- Job: the upright between two plates of a socket in a robot's base. It leads the bending moment of a display post from the upper base plate down to the bottom one.
- Datum: middle of the lower socket plate's top; x forward, y left, z up.
- Neighbours: two steel plates, 90 mm in x by 140 mm in y, 151.8 mm apart face to face. Both have M8 threads at x = 0 and ±32, y = ±56; keep 5 mm clear of them.
- Load: visitors push sideways with 200 N, 1.4 m above the floor. The moment about x grows from 239 N m at the top to 270 N m at the bottom.
- Four thin leads run from back to front through the socket, within 15 mm of the middle and 60 to 104 mm up.
- Indoors; the base is open underneath.
- 200 a year.

The moment acts about x, so the material belongs far out in y. A channel does that with one sheet and two bends: 66 mm along x, 84 mm across, in 2.66 mm S235, laser-cut, bent and welded to both plates. Its two flanges stand at y = ±42, which leaves 10 mm between them and the M8 threads.

The channel is open to the rear, so the leads enter freely. They leave through a 44 x 80 mm window in the front wall, from 36 to 116 mm up, with 10 mm corner radii. The window costs little, as it lies near the bending axis. About 654,000 mm⁴ remains there, and 262 N m gives 262,000 x 42 / 654,000 = 17 MPa. The ends are cut square, so the web's 151.8 mm height sets the plates' distance in the welding jig.

The model, in OpenSCAD:

```openscad
// Socket web. Leads the post's bending moment from the upper plate down to the bottom plate.

$fn = 96;
eps = 0.01;

POST_T = 2.66;
SHELF_T = 6.35;
PLATE_T = 7.94;
FLOOR_Z = 44;  // top of the bottom plate
SHELF_Z = 218;  // top of the upper plate
BAY_TOP = SHELF_Z - SHELF_T;
BAY_H = BAY_TOP - FLOOR_Z;
WEB_L = 66;
WEB_W = 84;
WEB_WINDOW = [44, 80];
WINDOW_R = 10;

high = BAY_H - 2 * PLATE_T;

// The section of a sheet of thickness t bent to a U that is open towards -x, with an inside radius of one thickness.
module folded(t, size) {
    module bend_centres()
        translate([-size.x, -size.y / 2 + 2 * t])
            square([1.5 * size.x - 2 * t, size.y - 4 * t]);

    difference() {
        offset(r = 2 * t) bend_centres();
        offset(r = t) bend_centres();
        translate([-2.5 * size.x, -size.y])
            square([2 * size.x, 2 * size.y]);
    }
}

module rounded_rectangle(size, r) {
    offset(r = r)
        square([size.x - 2 * r, size.y - 2 * r], center = true);
}

difference() {
    linear_extrude(height = high)
        folded(POST_T, [WEB_L, WEB_W]);

    // the four leads pass here
    translate([0, 0, high / 2])
        rotate([90, 0, 90])
            linear_extrude(height = WEB_L / 2 + eps)
                rounded_rectangle(WEB_WINDOW, WINDOW_R);
}
```
